- Two upright steel walls, each 3 mm thick, carry the suspension arms of a robot's axle between them. This part ties the walls together.
- The inner faces must stand 80.4 mm apart and parallel: the arms with their bushes are 80 mm wide and have to swing freely.
- Each wall has 8 mm reamed holes for these parts at 0, 250 and ±36, 360 mm (from the centre line, above ground). The holes for the arms' pivots are reamed in the same set-up, so the parts must also bring those into line.
- A kerb strike puts 3.2 kN on a damper pin, half of it into each wall, in the wall's own plane.
- Wet, salty surroundings; the walls must come apart again.
- Three to an axle, two axles: 600 a year.

Distance and alignment are two jobs, so the post has a feature for each. Its 14 mm body is 80.4 mm long between shoulders, which sets the gap and leaves the arms 0.4 mm of play. A 7.96 mm spigot at each end fits the reamed hole with 0.04 mm of play and lines up the two walls.

The spigots are 2.5 mm long in a 3 mm wall. Because they end 0.5 mm short of the outer face, the screw's head clamps the steel and not the post. Each end is tapped M6, 14 mm deep, for a 12 mm screw.

I turn it from 6061-T6 bar. The shoulder left round an 8 mm hole has about 82 mm², so 5 kN of screw force presses it with some 60 MPa, which the alloy takes easily. All the features are round and on one axis, so a lathe makes the whole part.

In wet salt, bare alloy corrodes where it touches the steel walls and the stainless screws, and its threads can seize, so that the walls no longer come apart. The post therefore gets 10 µm of sealed anodising all over, threads included. That adds about 0.01 mm to a diameter, so I turn the spigots to 7.95 mm, and they finish at 7.96 mm. It also tightens the threads by about 0.02 mm, which fits within the 0.026 mm that a standard M6 screw is made undersize. The screws go in with medium-strength threadlocker, of a grade that sets on stainless steel and anodising. It keeps the water out of the threads, and still lets the screws out with a hand tool.

CAD program (FreeCAD, mm):

```python
"""Tower post, drawn upright: its axis is Z, and z = 0 is midway between the walls. In the robot it lies level."""

import FreeCAD as App
import Part
from FreeCAD import Vector

SHEET = 3
BULKHEAD_U = 40.2
TOWER_POST_D = 14
PIN_D = 8
PIN_PLAY = 0.04  # after 10 µm of anodising; the spigots are turned 0.01 smaller
PITCH = {3: 0.5, 4: 0.7, 5: 0.8, 6: 1, 8: 1.25}
TOWER_THREAD = 14


def half_section(points):
    """A turned piece's outline (r, z); a third number chamfers that corner."""
    corners = []
    for a, b, c in zip([points[-1], *points], points, [*points[1:], points[0]]):
        here = Vector(b[0], 0, b[1])
        if len(b) > 2:
            corners += [here + (Vector(other[0], 0, other[1]) - here).normalize() * b[2] for other in (a, c)]
        else:
            corners.append(here)
    return corners


def turned(points):
    corners = half_section(points)
    face = Part.Face(Part.makePolygon([*corners, corners[0]]))
    return face.revolve(Vector(0, 0, 0), Vector(0, 0, 1), 360)


def tapped_hole(m, depth):
    """Blind thread, drilled three pitches deeper."""
    core, floor = (m - PITCH[m]) / 2, depth + 3 * PITCH[m]
    return turned([(0, 0), (m / 2, 0), (m / 2, -depth), (core, -depth), (core, -floor), (0, -floor - 0.6 * core)])


SPIGOT_R, SPIGOT_END = (PIN_D - PIN_PLAY) / 2, BULKHEAD_U + SHEET - 0.5
TOWER_POST = [(0, -SPIGOT_END), (SPIGOT_R, -SPIGOT_END, 0.3), (SPIGOT_R, -BULKHEAD_U), (TOWER_POST_D / 2, -BULKHEAD_U, 0.5), (TOWER_POST_D / 2, BULKHEAD_U, 0.5), (SPIGOT_R, BULKHEAD_U), (SPIGOT_R, SPIGOT_END, 0.3), (0, SPIGOT_END)]

post = turned(TOWER_POST)
hole = tapped_hole(6, TOWER_THREAD).translated(Vector(0, 0, SPIGOT_END))
for angle in (0, 180):
    post = post.cut(hole.rotated(Vector(0, 0, 0), Vector(1, 0, 0), angle))

result = post
Part.show(result)
```
